The frame of a bench-top fibre cleaver carries all its other pieces, and 20,000 are needed a year. Measured in mm from its front left corner at bench level (x right, y back, z up), a ball guide's block, 22.5 × 17, bolts to a face at x 28, centred at y 29, z 14.7, by four M2 screws at 8 × 12, and carries a slide filling x 36 to 51.6, z 4.8 to 22.2; with it a disc, 20 across, at x 43.5, z 22.3, reaches up through the frame and travels from y 18.5 to 32. A fibre holder 15.2 wide, from x −7 to 34.3, and two clamps at x 37 and 50, with M2 screws at y 16 and 30, must agree at z 28.5 along y 23, while a lid at x 32 to 54 turns on a 3 mm shaft at y 47, z 33.2 and lands at z 30.5, drawn down with 9.5 N. The holder's own two M2 screws stand at x 12.5 and 19, y 28.3.

With the disc at y 32, the heel of its mount, x 39.8 to 42.3, stands back to y 46.3 and up to z 28.5. A 2 mm pin hangs from the lid at x 41.1, y 49.6 down to z 18.5, and pushes that heel forward as the lid opens. A lock block 5 square at x 28.75, y 47, its foot at z 26.7, keeps the shaft still, and a coil spring round the shaft rests a leg on the deck. The lid's magnet pulls on a steel keeper, 18 × 4 × 1.5, sunk in the deck at x 43, y 3.4. A 2.5 mm pin at y 9.5, z 7.8 ends the slide's stroke both ways, and a detent magnet, 5 across and 2 thick, set in the base at x 42.5, y 37.2, draws the slide forward. Under the base go a 1.5 mm hex key with a 3 × 2 magnet, and four feet 8 across at 42 × 39.

At 20,000 a year this shape pays for a die. I cast it in aluminium A380, which keeps some 25 cm³ of metal light, with a slide on each side forming the room left and right of a central web. The web is cored from both faces to a 3 mm wall.

Outer walls have 1° of draft and pockets 2°. Cut faces carry 0.3 mm of stock. The guide's pad is milled to x 28, above a ledge that squares the block.

Holder and clamps share one milled plane at z 28.5, so their heights cannot drift apart. The deck is 5.8 mm thick at the web and keeps at least 3.5 mm under that plane for M2 threads. A slot of 8.4 × 34.5 mm passes the disc and the front of its mount. It ends at y 42.5, so a narrower slot, 3.6 mm wide at the top, runs on from it to y 51.1 for the mount's heel and the lid's pin.

Two lugs carry the 3 mm hinge bore, and the deck behind them is sunk to z 30.1 to stop the open lid.

The model, in CadQuery:

```python
"""Body."""

import cadquery as cq
from math import radians, tan

EDGE = 0.5  # chamfer on the castings' edges
PILOT = 0.15, 0.6  # under a reamed seat the pilot is so much narrower and deeper; the pin stops on the step
DRAFT, GAP = 1, 0.2  # the taper of moulded walls and the play between moulded pieces
CORE_DRAFT, ROOT, STOCK = 2, 0.8, 0.3  # in the die castings: the taper of pockets, their root radius, and the stock on cut faces


def rect(u, v, r=0):
    """The corners of a rectangle over the spans u and v, anticlockwise."""
    return [(u[0], v[0], r), (u[1], v[0], r), (u[1], v[1], r), (u[0], v[1], r)]


def span(middle, size):
    return middle - size / 2, middle + size / 2


def grown(ends, by):
    return ends[0] - by, ends[1] + by


def lean(depth, angle=DRAFT):
    return depth * tan(radians(angle))


WIDTH, DEPTH, CORNER, SHELF_R = 55, 52, 2.5, 3
BASE_UNDER, BASE_TOP, DECK_UNDER, STEP_TOP, DECK_TOP = 0.5, 4.5, 24.7, 29.3, 30.5
WEB = (22.3, 35.3)
WEB_WALL, WEB_POCKET = (24.3, 27.3), rect((3.4, DEPTH - 3.4), (BASE_TOP, DECK_UNDER), 1.5)  # the web is cored from both sides
STEP_X, DECK_X, SHELF_X, SHELF_Y = 7.8, 19.7, -7, (11, 35.7)
NEUTRAL = (DECK_UNDER - BASE_UNDER) / 2  # the plans hold their sizes this far from the parting
BASE_PLAN = rect(grown((0, WIDTH), lean(NEUTRAL)), (0, DEPTH), CORNER)
STEP_PLAN = [(STEP_X, 0, SHELF_R), (WIDTH, 0, CORNER), (WIDTH, DEPTH, CORNER), (STEP_X, DEPTH, SHELF_R)]
RELIEF_X = 52.5  # the deck's right edge is arched from here on
RELIEF = [(1, DECK_UNDER - 1), (48, DECK_UNDER - 1), (48, DECK_UNDER), (44.5, DECK_UNDER, 5), (41, 26.5, 5), (8, 26.5, 5),
          (4.5, DECK_UNDER, 5), (1, DECK_UNDER)]
SEAT = 28.5  # one plane under holder and lower clamps
SLOT_X, SLOT_Y = (39.3, 47.7), (8, 42.5)  # the blade's slot
KEY_PATH, KEY_SLOT = [(50.2, 23), (4.5, 23, 2.5), (4.5, 37.7)], (2.5, 2)  # the ISO 2936 hex key lies under the base
KEY_TOP, KEY_MAGNET, DISC_MAGNET = BASE_UNDER + KEY_SLOT[1], (29, KEY_PATH[0][1]), (3, 2)
FINGER_AT, FINGER_D, FINGER_DEPTH = (8, 26.5), 12, 2.4  # room for a fingertip in the key's bend
FEET, FOOT_D, FOOT_H = [(x, y) for x in span(WIDTH / 2, 42) for y in span(DEPTH / 2, 39)], 8, 1.5
BLADE_SLOT = rect(SLOT_X, SLOT_Y, 2.7)
HINGE_Y = 47
HINGE_Z = 33.2
SHAFT_D = 3
LID_X = (32, 54)
EAR_W = 4.3
END_PLAY = 0.25
EAR_GAP = grown(LID_X, -EAR_W)
LUG_X = grown(EAR_GAP, -END_PLAY)
LUGS, LUG_R = [(LUG_X[0] + 0.1, 39.1), (47, LUG_X[1] - 0.1)], 2.8
SCOOP_R, NOTCH_X, NOTCH_FLOOR = 5.2, 23.5, 27.4
SCOOP_Y, SCOOP_Z = HINGE_Y - SCOOP_R, HINGE_Z - SCOOP_R
SCOOP = [(SCOOP_Y, HINGE_Z + 1), (SCOOP_Y, SCOOP_Z, SCOOP_R), (DEPTH + 1, SCOOP_Z), (DEPTH + 1, HINGE_Z + 1)]
NOTCH = rect((NOTCH_X, LUG_X[0]), (SCOOP_Y + 0.4, DEPTH + 4), 2)
DECK_PLAN = [(DECK_X, 0, CORNER), (WIDTH, 0, CORNER), (WIDTH, DEPTH, CORNER), (DECK_X, DEPTH, CORNER), (DECK_X, SHELF_Y[1], SHELF_R),
             (SHELF_X, SHELF_Y[1], SHELF_R), (SHELF_X, SHELF_Y[0], SHELF_R), (DECK_X, SHELF_Y[0], SHELF_R)]
TAIL_STOP, TAIL_BED = 30.1, rect((LID_X[0], WIDTH + 2), (43.1, DEPTH + 2))  # it seats the spring's leg and stops the open lid's tail
FLANGE_T = 0.75
BLOCK_W = 5
BLOCK_Z = (-6.5, 2.5)
BLOCK_X = LID_X[0] - FLANGE_T
BLOCK_AT, BLOCK_SEAT = (BLOCK_X - BLOCK_W / 2, HINGE_Y), HINGE_Z + BLOCK_Z[0] - 0.05
BLOCK_SLOT = rect(span(BLOCK_AT[0], BLOCK_W + 0.1), (42.8, DEPTH + 4), 1.6)  # the block's foot stands in it, and keeps the shaft still
LID_MID = sum(LID_X) / 2
NOSE_Y = (0.6, 6.2)
MAGNET_Y = sum(NOSE_Y) / 2
KEEPER = (18, 4, 1.5)
KEEPER_UNDER = DECK_TOP - KEEPER[2] - 0.1
KEEPER_SEAT = rect(span(LID_MID, KEEPER[0] + 0.5), span(MAGNET_Y, KEEPER[1] + 0.5), 1.7)
FIBRE_Y = 23
BLADE_X = 43.5
CLAMP_X, CLAMP_PITCH = span(BLADE_X, 13), 14
CLAMP_SCREWS = [(x, y) for x in CLAMP_X for y in span(FIBRE_Y, CLAMP_PITCH)]
CLAMP_BED, BED_R = (span(BLADE_X, 17.6), span(FIBRE_Y, 20)), 2.7
STROKE = 13.5
CARRIAGE_X = (36, 49)
CARRIAGE_MID = 13.5
CARRIAGE_H = 17
CARRIAGE_Z = span(CARRIAGE_MID, CARRIAGE_H)
STOP_PIN, STOP_D, STOP_X = (9.5, 7.8), 2.5, (31.7, 37.7)  # one pin ends the stroke both ways
STOP_BOSS = [(*corner[:2], r) for corner, r in zip(rect(span(STOP_PIN[0], 5), (BASE_TOP - 1, STOP_PIN[1] + 2.5)), (0, 0, 2.4, 2.4))]
DETENT, DETENT_AT, DETENT_LEAD = (5, 2), (sum(CARRIAGE_X) / 2, 52.7), 2
DETENT_BASE_AT, DETENT_TOPS = (DETENT_AT[0], DETENT_AT[1] - STROKE - DETENT_LEAD), (BASE_TOP - 1.1, CARRIAGE_Z[0] + DETENT[1])
GUIDE_Z = 14.7
GUIDE_X = CARRIAGE_X[0] - 8
GUIDE_Y = 29
GUIDE_BLOCK = (6.5, 22.5, 17)
GUIDE_SCREWS = [(y, z) for y in span(GUIDE_Y, 8) for z in span(GUIDE_Z, 12)]
GUIDE_PAD_Y, GUIDE_PAD_Z, GUIDE_LEDGE_X = span(GUIDE_Y, 20), span(GUIDE_Z, GUIDE_BLOCK[2]), 32  # a pad, and a ledge that is the block's datum
RAIL_GATE, RAIL_GATE_X = rect(span(DEPTH - 2, 8), span(GUIDE_Z, 9), 1.5), 30.7  # the rail passes the web's rear flange
RETURN_AT = (41.1, 49.6)
RETURN_D = 2
RETURN_PLAY = 0.3  # behind the pin of the shut lid, at the narrow foot of its drafted slot
RETURN_END = RETURN_AT[1] + RETURN_D / 2 + RETURN_PLAY + lean(DECK_TOP - DECK_UNDER, CORE_DRAFT)
RETURN_SLOT = rect(span(RETURN_AT[0], 3.6), (SLOT_Y[1] - 4, RETURN_END), 1.6)
HOLDER_Y = span(FIBRE_Y, 15.2)
HOLDER_BED = HOLDER_Y[0] - GAP, HOLDER_Y[1]  # the holder is set against the rear wall, square to the stroke
HOLDER_SCREWS = [(12.5, 28.3), (19, 28.3)]


def level(z):
    return cq.Plane.XY(origin=(0, 0, z))


def upright(x):
    return cq.Plane.YZ(origin=(x, 0, 0))


def outline(plane, corners):
    """A pending wire on a plane through corners (u, v) or (u, v, radius)."""
    wire = cq.Wire.makePolygon([cq.Vector(*c[:2]) for c in corners], close=True)
    for u, v, *radius in corners:
        if any(radius):
            corner = min(wire.Vertices(), key=lambda p: (p.Center() - cq.Vector(u, v)).Length)
            wire = wire.fillet2D(radius[0], [corner])
    return cq.Workplane(plane).newObject([wire.moved(plane.location)]).toPending()


def plan(corners, z0, z1):
    """Extrudes an outline in x, y from z0 to z1."""
    return outline(level(z0), corners).extrude(z1 - z0)


def side(corners, x0, x1):
    """Extrudes an outline in y, z from x0 to x1."""
    return outline(upright(x0), corners).extrude(x1 - x0)


def holes(plane, points, d, depth):
    """Holes from a plane, against its normal."""
    return cq.Workplane(plane).pushPoints(points).circle(d / 2).extrude(-depth)


def pin_seat(plane, at, d, depth):
    return holes(plane, [at], d, depth).union(holes(plane, [at], d - PILOT[0], depth + PILOT[1]))


def drafted(plane, corners, depth, angle=DRAFT, root=0, neutral=0):
    """A prism that narrows from a plane on, against its normal if depth is negative; root rounds its far end."""
    foot = outline(level(0), corners)
    if neutral:
        foot = foot.offset2D(lean(neutral, angle))
    prism = foot.extrude(abs(depth), taper=angle)
    if root:
        prism = prism.faces(">Z").edges().fillet(root)
    if depth < 0:
        prism = prism.mirror("XY")
    return cq.Workplane(obj=prism.val().moved(plane.location))


def core(plane, corners, depth, root=ROOT):
    """The steel that forms a cast pocket."""
    return drafted(plane, corners, depth, CORE_DRAFT, root)


def core_pin(at, d, depth):
    """The steel that forms a cast hole: d across at the place "at", and wider from there down to depth."""
    x, y, z = at
    return cq.Workplane(obj=cq.Solid.makeCone(d / 2 + lean(depth, CORE_DRAFT), d / 2, depth, cq.Vector(x, y, z - depth)))


def channel(way):
    """The room between base and deck, left (-1) or right (1) of the web."""
    section = rect(grown((0, DEPTH), 4), grown((BASE_TOP, DECK_UNDER), lean(WIDTH)))
    return drafted(upright(WEB[way > 0] + way * WIDTH), section, -way * WIDTH)


def web_cores():
    """What the body's left and right slides form beyond the channels."""
    pockets = [core(upright(x), WEB_POCKET, wall - x) for wall, x in zip(WEB_WALL, WEB)]
    corner = [cq.Vector(WEB[0] + x, y - lean(NEUTRAL), DECK_UNDER) for x, y in ((0, -EDGE), (2 * EDGE, -EDGE), (0, EDGE))]
    height = DECK_UNDER - BASE_TOP
    bevel = cq.Solid.extrudeLinear(cq.Wire.makePolygon(corner, close=True), [], cq.Vector(0, lean(height), -height))
    arch = core(upright(WIDTH + 1), RELIEF, RELIEF_X - WIDTH - 1, 0)
    return [pockets[0], cq.Workplane(obj=bevel), pockets[1], core(upright(WEB[1]), RAIL_GATE, RAIL_GATE_X - WEB[1]), arch]


def body_casting():
    parting, deck, wall = level(DECK_UNDER), level(DECK_TOP), upright(WEB_WALL[1])
    body = drafted(parting, BASE_PLAN, BASE_UNDER - DECK_UNDER, neutral=NEUTRAL)
    plate = (
        drafted(parting, DECK_PLAN, DECK_TOP - DECK_UNDER, neutral=NEUTRAL)
        .cut(core(deck, NOTCH, NOTCH_FLOOR - DECK_TOP))
        .faces(">Z").edges().chamfer(EDGE)
    )
    steps = (
        drafted(parting, STEP_PLAN, STEP_TOP - DECK_UNDER, neutral=NEUTRAL)
        .faces(">Z").edges().chamfer(EDGE)
        .cut(plan(rect((DECK_X + CORNER, WIDTH + 2), (-2, DEPTH + 2)), DECK_UNDER - 1, DECK_TOP))
    )
    body = body.union(plate).union(steps).cut(channel(-1)).cut(channel(1))
    body = body.edges().filter(lambda e: BASE_TOP - 1 <= e.Center().z <= BASE_TOP - 0.01).chamfer(EDGE)
    # web: pockets, the guide's pad and ledge, and the stop pin's boss
    for steel in web_cores():
        body = body.cut(steel)
    body = (
        body
        .union(drafted(wall, rect(GUIDE_PAD_Y, (BASE_TOP - 1, GUIDE_PAD_Z[1]), 2), GUIDE_X + STOCK - WEB_WALL[1], CORE_DRAFT))
        .union(drafted(wall, rect(grown(GUIDE_PAD_Y, -1), (BASE_TOP - 1, GUIDE_PAD_Z[0] + STOCK + 0.1), 0.8), GUIDE_LEDGE_X - WEB_WALL[1]))
        .union(drafted(wall, STOP_BOSS, WEB[1] - WEB_WALL[1]))
    )
    # hinge: the scoop for the right ear, the bed for spring and tail, and the lugs
    scoop = side(SCOOP, LUG_X[1], WIDTH + 1).intersect(
        core(deck, rect((LUG_X[1], WIDTH + 2), (SCOOP_Y - 2, DEPTH + 2)), DECK_UNDER - DECK_TOP, 0)
    )
    body = body.cut(scoop).cut(core(deck, TAIL_BED, TAIL_STOP - DECK_TOP, 0))
    for x in LUGS:
        lug = drafted(level(TAIL_STOP), rect(x, span(HINGE_Y, 2 * LUG_R)), HINGE_Z + LUG_R - TAIL_STOP)
        body = body.union(lug.faces(">Z").edges("<Y or >Y").fillet(LUG_R - 0.1))
    # deck: the beds with their stock, the slots and the keeper's seat
    for x, y in ((SHELF_X - 3, BLADE_X), HOLDER_BED), CLAMP_BED:
        body = body.cut(core(deck, rect(grown(x, -STOCK), grown(y, -STOCK), BED_R - STOCK), SEAT + STOCK - DECK_TOP, 0))
    for slot in BLADE_SLOT, RETURN_SLOT:
        body = body.cut(core(deck, slot, DECK_UNDER - DECK_TOP, 0))
    body = body.cut(core(deck, KEEPER_SEAT, KEEPER_UNDER - DECK_TOP, 0))
    # underside: the hex key's slot, finger room and magnet, the detent's magnet and the feet
    start, (bend_x, bend_y, bend_r), end = KEY_PATH
    key_slot = (
        cq.Workplane(level(BASE_UNDER))
        .moveTo(*start)
        .lineTo(bend_x + bend_r, bend_y)
        .tangentArcPoint((bend_x, bend_y + bend_r), relative=False)
        .lineTo(*end)
        .offset2D(KEY_SLOT[0] / 2)
        .extrude(KEY_SLOT[1], taper=CORE_DRAFT)
        .faces(">Z").edges().fillet(EDGE)
    )
    body = body.cut(key_slot)
    for points, d, z in (([FINGER_AT], FINGER_D, BASE_UNDER + FINGER_DEPTH), ([KEY_MAGNET], DISC_MAGNET[0] + 0.1, KEY_TOP + DISC_MAGNET[1]),
                         ([DETENT_BASE_AT], DETENT[0] + 0.1, DETENT_TOPS[0]), (FEET, FOOT_D + GAP, FOOT_H)):
        for at in points:
            body = body.cut(core_pin((*at, z), d, z))
    return body


body = (
    body_casting()
    # deck: beds, tapped holes, the lock block's slot and the hinge's bore
    .cut(plan(rect((SHELF_X - 1, BLADE_X), HOLDER_BED), SEAT, DECK_TOP))
    .cut(plan(rect(*CLAMP_BED, BED_R), SEAT, DECK_TOP))
    .cut(holes(level(SEAT), CLAMP_SCREWS + HOLDER_SCREWS, 2, SEAT - DECK_UNDER))
    .cut(plan(BLOCK_SLOT, BLOCK_SEAT, DECK_TOP))
    .cut(holes(upright(WIDTH), [(HINGE_Y, HINGE_Z)], SHAFT_D, WIDTH))
    # web: the guide's seat and the stop pin's hole
    .cut(side(rect(grown(GUIDE_PAD_Y, 1), GUIDE_PAD_Z), GUIDE_X, WEB[1]))
    .cut(holes(upright(GUIDE_X), GUIDE_SCREWS, 2.6, GUIDE_X - WEB[0]))
    .cut(pin_seat(upright(WEB[1]), STOP_PIN, STOP_D - 0.02, WEB[1] - STOP_X[0]))
)

result = body
```
